Behind a gearbox lid, a small gear pair turns a magnet that tells a robot its flipper's angle; it needs a cover against dust that also carries the sensor board. Measured from the shaft's axis at the lid's back face, the shaft and its Ø10 pinion stand out 6.5 mm inside an Ø18 retaining ring, and an Ø37 gear at x 0, y -22.5 reaches 6 mm out, its Ø10 magnet hub 8 mm. The 54 × 24 mm board is centred on that gear with its face 10.5 mm from the lid; M3 threads lie at 0/20 and ±23/-22.5, and the shaft's Ø28 bearing, flush with the lid, must not creep out. Nor may the gear, whose journal only slides in the lid. As the flipper turns one way, the worm gear behind the lid thrusts the shaft and this bearing outward with up to about 200 N; other loads are slight. 40 covers are wanted a year.

Two overlapping round pockets, a window and three screw lugs would need a costly mould for 40 pieces. Powder-printed PA12 gives the shape directly, and as a non-magnetic material it leaves the sensor's field alone.

The cover is 10.5 mm high, which puts the board 2.5 mm behind the magnet hub. The gear's pocket is Ø39 and 6.3 mm deep, so the gear has 1 mm round it and 0.3 mm behind. The pocket's floor keeps the gear in the lid. An Ø20 window lets the hub through towards the sensor. The board itself shuts this window.

The pinion's pocket is Ø24 and 7.5 mm deep. It clears the retaining ring but is smaller than the bearing, so the cover's face overlaps the outer ring by 2 mm, except where the gear's pocket cuts in, and keeps it in. Should the bearing's fit in the lid give way, the cover takes all 200 N between screws 20 mm above and 22.5 mm below the axis, and bends with 200 × 20 × 22.5 / 42.5 = 2120 Nmm. The two walls beside the pocket, 3.5 mm wide and 10.5 mm high, have 2 × 3.5 × 10.5² / 6 = 129 mm³ even without the floor. That makes 16 MPa, where PA12 breaks at about 45 MPa.

The outline is a taut triangle round the three M3 holes, swelled to 2 mm of wall round the gear and 3.5 mm round the pinion. Two of the screws also hold the board.

The part in CadQuery (millimetres):

```python
"""Angle cover."""

import cadquery as cq


def shifted(points, by):
    return [(x + by[0], y + by[1]) for x, y in points]


CLEAR = {3: 3.4, 4: 4.5, 5: 5.5, 6: 6.6, 8: 9}  # ISO 273
FLIPPER_PINION_TEETH = 17
FLIPPER_TEETH = 68
ANGLE_MODULE = 0.5
ANGLE_PINION_TEETH = 18
ANGLE_TEETH = ANGLE_PINION_TEETH * FLIPPER_TEETH // FLIPPER_PINION_TEETH
ANGLE_AT = (0, -ANGLE_MODULE * (ANGLE_PINION_TEETH + ANGLE_TEETH) / 2)
ANGLE_COVER_H, ANGLE_COVER_SCREW, ANGLE_WINDOW = 10.5, (0, 20), 20
ANGLE_ROOMS = [((0, 0), 24, 7.5), (ANGLE_AT, 39, 6.3)]  # centre, diameter, depth
ANGLE_SCREWS = [(-23, 0), (23, 0)]
ANGLE_COVER_SCREWS = [*shifted(ANGLE_SCREWS, ANGLE_AT), ANGLE_COVER_SCREW]


def make_angle_cover():
    """Its face at z = 0 keeps the lid's bearing in; the angle board on its back shuts the window over the magnet."""
    (centre, pinion_room, _), (_, wheel_room, _) = ANGLE_ROOMS
    cover = cq.Workplane("XY").polyline(ANGLE_COVER_SCREWS).close().offset2D(4, "arc").extrude(-ANGLE_COVER_H)
    for at, d in ((centre, pinion_room + 7), (ANGLE_AT, wheel_room + 4)):
        cover = cover.union(cq.Workplane("XY").pushPoints([at]).circle(d / 2).extrude(-ANGLE_COVER_H))
    for at, d, depth in ANGLE_ROOMS:
        cover = cover.cut(cq.Workplane("XY").pushPoints([at]).circle(d / 2).extrude(-depth))
    cover = cover.cut(cq.Workplane("XY").pushPoints([ANGLE_AT]).circle(ANGLE_WINDOW / 2).extrude(-ANGLE_COVER_H))
    return cover.cut(
        cq.Workplane("XY").pushPoints(ANGLE_COVER_SCREWS).circle(CLEAR[3] / 2).extrude(-ANGLE_COVER_H)
    )


result = make_angle_cover()
```
